This collar joins the turning neck column of an animatronic bust to the yoke that carries the head. It shows at the throat and should be coloured metal.

Datum: the column's axis and upper end; y is rearward, z up, in mm.
- Column: 28.98 mm spigot, 14 mm long, with a 12 mm bore. At z −6 it has M4 threads left and right and a hole at the back for a 3 mm spring pin.
- Yoke: flat underside at z 16, 20 mm thick from front to back. M4 threads at x −9 and 3; holes for two 3 mm spring pins at x −3, y ±6. Its M4 × 14 screws come from below.
- The head's lead comes up the bore with its plug, up to 12 mm wide, and must get out behind the yoke.

The neck drive stalls at 4.8 N m. We make 3 a year.

Round sockets on one axis make this a turned piece; aluminium 6061 takes blue anodising, with the bore masked to keep its fit.

From below, a 29 mm socket takes 12 mm of the spigot. Above it, a 26 mm bore leaves a space 10 mm high under a 6 mm roof. The yoke's screws go in there. Their heads come to 12.5 mm from the axis, 0.5 mm inside the bore. With 6 mm of roof, a 14 mm screw has 8 mm left for the yoke.

Pins carry the turning load and screws only clamp. The two roof pins are 12 mm apart, so each takes 4.8 ÷ 0.012 = 400 N. On 5 mm of length that is 400 ÷ (3 × 5) = 27 MPa.

A 13 mm slot, 17 mm deep from the top, opens at the yoke's rear face and lets the plug out. The outside is milled to eight flats, which give the cross screws a square seat.

The model, in OpenSCAD:

```openscad
// Neck collar. Its origin lies on the column's axis, 66 mm above the column's upper end.

$fn = 96;
eps = 0.01;

SPRING_PIN_D = 3;
HEAD_Z = 740;
COLLAR_Z = 662;
COLLAR_H = 28;
COLLAR_D = 44;
COLUMN_TOP = 674;
SPIGOT_D = 29;
COLLAR_BORE = 26;  // the way of the head's lead
COLLAR_SLOT = 13;
COLLAR_SLOT_DEPTH = 17;
COLLAR_EDGE = 2;
NECK_YOKE_T = 20;
NECK_YOKE_SCREWS = [-9, 3];
NECK_YOKE_PINS = [[-3, 6], [-3, -6]];
COLLAR_ROOF = 6;
CLEAR = 4.5;  // M4

COLLAR_SCREW_Z = (COLLAR_Z + COLUMN_TOP) / 2;
COLLAR_LOW = COLLAR_Z - HEAD_Z;
COLLAR_TOP = COLLAR_LOW + COLLAR_H;
COLLAR_FLAT = COLLAR_D / 2 * cos(22.5);
COLLAR_PIN_Z = COLLAR_SCREW_Z - HEAD_Z;

// The turned body; its edge chamfers run out past the octagon's corners.
module collar_profile() {
    socket = COLUMN_TOP - HEAD_Z;
    roof = COLLAR_TOP - COLLAR_ROOF;
    r = COLLAR_D / 2;
    past = 1;
    polygon([
        [r - COLLAR_EDGE, COLLAR_LOW],
        [r + past, COLLAR_LOW + COLLAR_EDGE + past],
        [r + past, COLLAR_TOP - COLLAR_EDGE - past],
        [r - COLLAR_EDGE, COLLAR_TOP],
        [0, COLLAR_TOP],
        [0, roof],
        [COLLAR_BORE / 2, roof],
        [COLLAR_BORE / 2, socket],
        [SPIGOT_D / 2, socket],
        [SPIGOT_D / 2, COLLAR_LOW + 0.5],
        [SPIGOT_D / 2 + 0.5, COLLAR_LOW]
    ]);
}

module collar_slot() {
    corner = 4;
    offset(r = corner) offset(delta = -corner)
        translate([-COLLAR_SLOT / 2, NECK_YOKE_T / 2])
            square([COLLAR_SLOT, COLLAR_D - NECK_YOKE_T / 2]);
}

// A hole through the wall, along z before it is turned to its flat.
module wall_hole(d) {
    start = SPIGOT_D / 2 - 1;
    translate([0, 0, start])
        cylinder(d = d, h = COLLAR_FLAT - start + eps);
}

module roof_hole(at, d) {
    translate([at[0], at[1], COLLAR_TOP - COLLAR_ROOF - eps])
        cylinder(d = d, h = COLLAR_ROOF + 2 * eps);
}

module collar_holes() {
    translate([0, 0, COLLAR_PIN_Z]) {
        for (s = [1, -1])
            rotate([0, 90 * s, 0]) wall_hole(CLEAR);
        rotate([-90, 0, 0]) wall_hole(SPRING_PIN_D);
    }
    for (x = NECK_YOKE_SCREWS)
        roof_hole([x, 0], CLEAR);
    for (p = NECK_YOKE_PINS)
        roof_hole(p, SPRING_PIN_D);
}

module collar() {
    difference() {
        intersection() {
            rotate_extrude() collar_profile();
            translate([0, 0, COLLAR_LOW - eps])
                rotate([0, 0, 22.5])
                    cylinder(d = COLLAR_D, h = COLLAR_H + 2 * eps, $fn = 8);
        }
        translate([0, 0, COLLAR_TOP - COLLAR_SLOT_DEPTH])
            linear_extrude(COLLAR_SLOT_DEPTH + eps) collar_slot();
        collar_holes();
    }
}

collar();
```
